Two small servos drive a classroom car's wheels. Their screws lie on one horizontal line, so a sideways push on a wheel pries at them. This part steadies both servos at their inner ends. Datum: axle height, midway between the car's sides, in mm.
- Servo cases are 12.2 high, centred on the axle. Their inner ends lie at ±8.6, and they run outward to the sides.
- Side panels: inner faces at ±27, 2 thick. Each has an upright slot 3.2 wide that closes 12.3 above the axle and opens downward into the servo's window.
- Floor: top face 8.5 below the axle, 2 thick, with a slot 3.2 x 9.9 in the middle.
- Three flat three-wire leads, about 3.3 x 1.1 each, pass through between the servos. Their plugs, 7.8 high and 2.6 wide, must pass too, and the headlamps' plug, in the middle at axle height, stays partly inside the brace.
- Load: 30 N on a rim at 29 radius becomes 47 N, up or down, at a servo's inner end.
- Pupils fit it by hand, without glue.

The push can lift a servo's tail or press it down, so the brace needs a path for both. I cut it from 3 mm plywood by laser, with the face grain along the beam.

Upward, a beam 6 mm high runs over both cases and through the side panels. With 47 N at 8.6 mm from the middle, the nearer side takes 31 N. The moment is 31 × 19.4 = 600 N·mm on 3 × 6² / 6 = 18 mm³, or 33 MPa. Good birch plywood bears roughly twice that along its grain.

Downward, a 7 mm ledge under each case stands directly on the floor, so its 2.3 mm height hardly bends.

The post between the servos is 16.8 mm wide, 0.2 mm clear of each tail. Beam and ledges clear the cases by 0.1 mm, close enough to take most of the push off the screws. A 10 mm tab grips the floor, and an 11 x 9 mm opening guides the leads and lets their plugs through upright.

CAD program (FreeCAD, mm):

```python
"""Servo brace. The origin lies at the height of the axle, between the servos."""

import FreeCAD as App
import Part
from FreeCAD import Vector

SHEET = 2  # panels are cut free, without snap-out bridges
THICK_SHEET = 3  # servo brace
INSIDE_W = 54
FLOOR_UP, FLOOR_TAB_L = 3, 10
TAB_LEAD = 0.4  # lead-in corner of a tab
AXLE_UP = 13.5
TYRE_D = 64
SERVO_W = 12.2
SERVO_DOWN = 15.9
EAR_T = 2.5
BRACE_TOP = 12.2
BRACE_PLAY, BRACE_LEDGE = 0.2, 7  # round a servo's case, and under it
BRACE_OPENING = (11, 9)  # guides the three leads
AXLE_Z = TYRE_D / 2
BASE = AXLE_Z - AXLE_UP
FLOOR_Z = BASE + FLOOR_UP
SERVO_Y = INSIDE_W / 2 - EAR_T

jaw, tail, foot = (SERVO_W + BRACE_PLAY) / 2, SERVO_Y - SERVO_DOWN - BRACE_PLAY, FLOOR_Z + SHEET - AXLE_Z
tip = INSIDE_W / 2 + SHEET
ledge = tail + BRACE_LEDGE

# right half of the outline, from the floor tab up to the top
half = [
    (FLOOR_TAB_L / 2 - TAB_LEAD, foot - SHEET),
    (FLOOR_TAB_L / 2, foot - SHEET + TAB_LEAD),
    (FLOOR_TAB_L / 2, foot),
    (ledge, foot),
    (ledge, -jaw - TAB_LEAD),
    (ledge - TAB_LEAD, -jaw),
    (tail, -jaw),
    (tail, jaw),
    (tip - TAB_LEAD, jaw),
    (tip, jaw + TAB_LEAD),
    (tip, BRACE_TOP - TAB_LEAD),
    (tip - TAB_LEAD, BRACE_TOP),
]
points = [Vector(x, y, 0) for x, y in half] + [Vector(-x, y, 0) for x, y in reversed(half)]
outline = Part.Face(Part.makePolygon(points + points[:1]))
brace = outline.extrude(Vector(0, 0, THICK_SHEET))

opening_w, opening_h = BRACE_OPENING
opening = Part.makeBox(opening_w, opening_h, THICK_SHEET + 2, Vector(-opening_w / 2, -opening_h / 2, -1))

result = brace.cut(opening)
Part.show(result)
```
